- Job: hold the bearing of a robot's lifting screw in its aluminium bracket, from below.
- Datum: the bearing's lower face, z positive downward, on the screw's axis.
- Bearing: 22 mm outside, double row, pressed lightly into the bracket, standing 0.1 proud of the face round it.
- Bracket: two M2.5 threads, 14 mm either side of the axis. Belts and other screws leave no room for more.
- A lock nut, hexagon 11, turns with the screw from z = 0 to 4.
- The arm's top face lies at z = 4; the new piece may not reach it, screw heads included.
- Load: 420 N downward at the lift's peak thrust, many times a minute.
- 1,500 are needed a year.

With two screws opposite each other, the natural shape is a ring with two ears. It is laser cut from 2 mm S700MC and blackened. With M2.5 button heads 1.4 high it ends at z = 3.4, which leaves 0.6 to the arm.

The ring is 24 mm across with a 17.5 bore. It covers the outer ring from there outward and clears the nut's corners by 2.4. Straight flanks run from the ring to ears of 2.8 radius, 33.6 over all.

Each screw carries 210 N, or 62 MPa. The bearing's ring is much stiffer than the plate, so it presses mainly beside the ears. There 210 N on a lever of 4 mm bends a section 14 wide and 2 thick with about 90 MPa. The same moment runs on through the two webs beside the bore, each only 3.25 wide, and bends them with about 190 MPa. An evenly spread load would have a lever of 7.6 mm and bend them with about 370 MPa, so this needs an endurance test. The bearing's press fit helps, but I don't count on it.

At each screw the plate must press with more than 210 N, or the bearing moves at every peak. Webs of S235, which bears only 235 MPa, would yield from about 250 N on, and that margin is too thin. In S700MC they yield only from about 750 N. At 250 N the ears have bent by about 0.05, and after 0.1, at about 500 N, they meet the bracket, so that tightening the screws further bends the plate no more. The webs then bear about 460 MPa and take no set, and the plate presses with about 1,000 N in all against the peak of 420. The bend is only estimated, so the endurance test must also show that the bearing stays on its seat.

The part in FreeCAD (millimetres):

```python
"""Screw retainer, in the arm's coordinates: z points up, the bearing's lower face is at z = 2, and the lifting screw's axis at x = 147.8, y = 16.85."""

import math

import FreeCAD as App
import Part
from FreeCAD import Vector

LINK_2 = 175
CLEAR = {2.5: 2.9, 3: 3.4, 4: 4.5, 5: 5.5, 8: 9}
UP = Vector(0, 0, 1)


def ring(pcd, count, start=0, at=(0, 0)):
    """Places on a bolt circle; count may be a list of angles."""
    angles = [start + 360 * k / count for k in range(count)] if isinstance(count, int) else count
    return [(at[0] + pcd / 2 * math.cos(math.radians(a)), at[1] + pcd / 2 * math.sin(math.radians(a))) for a in angles]


def heading(a, b):
    return math.degrees(math.atan2(b[1] - a[1], b[0] - a[0]))


def apex(a, from_a, b, from_b):
    """The place at these distances from a and b, left of the line from a to b."""
    base = math.dist(a, b)
    return ring(2 * from_a, 1, heading(a, b) + math.degrees(math.acos((from_a ** 2 + base ** 2 - from_b ** 2) / (2 * from_a * base))), a)[0]


B30_8_OD = 22

LIFT_BELT_PITCH, LIFT_BELT_TEETH, LIFT_PULLEY_TEETH = 3, 49, 24
LIFT_BELT_CENTRES = LIFT_BELT_PITCH * (LIFT_BELT_TEETH - LIFT_PULLEY_TEETH) / 2
QUILL = (LINK_2, 0)
LIFT_MOTOR, SCREW_OFFSET = (128, -15), 32
SCREW = apex(LIFT_MOTOR, LIFT_BELT_CENTRES, QUILL, SCREW_OFFSET)
SCREW_RETAINER_T = 2  # of S700MC, as webs of S235 would yield when the screws are tightened
SCREW_EARS = ring(28, 2, 20, SCREW)


def discs(spots, d, thickness):
    return [Part.makeCylinder(d / 2, thickness, Vector(x, y, 0)) for x, y in spots]


def taut(*rounds):
    """The plan that a band encloses round circles (centre, radius), which are given counter-clockwise."""
    spans = list(zip(rounds, rounds[1:] + rounds[:1]))
    normals = [heading(a, b) - math.degrees(math.acos((r - s) / math.dist(a, b))) for (a, r), (b, s) in spans]
    edges = []
    for ((a, r), (b, s)), before, normal in zip(spans, normals[-1:] + normals, normals):
        middle = before + (normal - before) % 360 / 2
        start, mid, end = [Vector(x, y, 0) for x, y in ring(2 * r, [before, middle, normal], at=a)]
        x, y = ring(2 * s, 1, normal, b)[0]
        edges.append(Part.Arc(start, mid, end).toShape())
        edges.append(Part.LineSegment(end, Vector(x, y, 0)).toShape())
    return Part.Face(Part.Wire(edges))


def lozenge(at, r, ears, ear_r):
    """A flange with two ears."""
    return taut((ears[0], ear_r), (at, r), (ears[1], ear_r), (at, r))


SCREW_LIP = B30_8_OD - 3.5


def retainer_outline():
    return lozenge(SCREW, B30_8_OD / 2 + 1, SCREW_EARS, 2.8)


thickness = SCREW_RETAINER_T

body = retainer_outline().extrude(UP * thickness)
holes = discs([SCREW], SCREW_LIP - 1, thickness) + discs(SCREW_EARS, CLEAR[2.5], thickness)
for hole in holes:
    body = body.cut(hole)

result = body
Part.show(result)
```
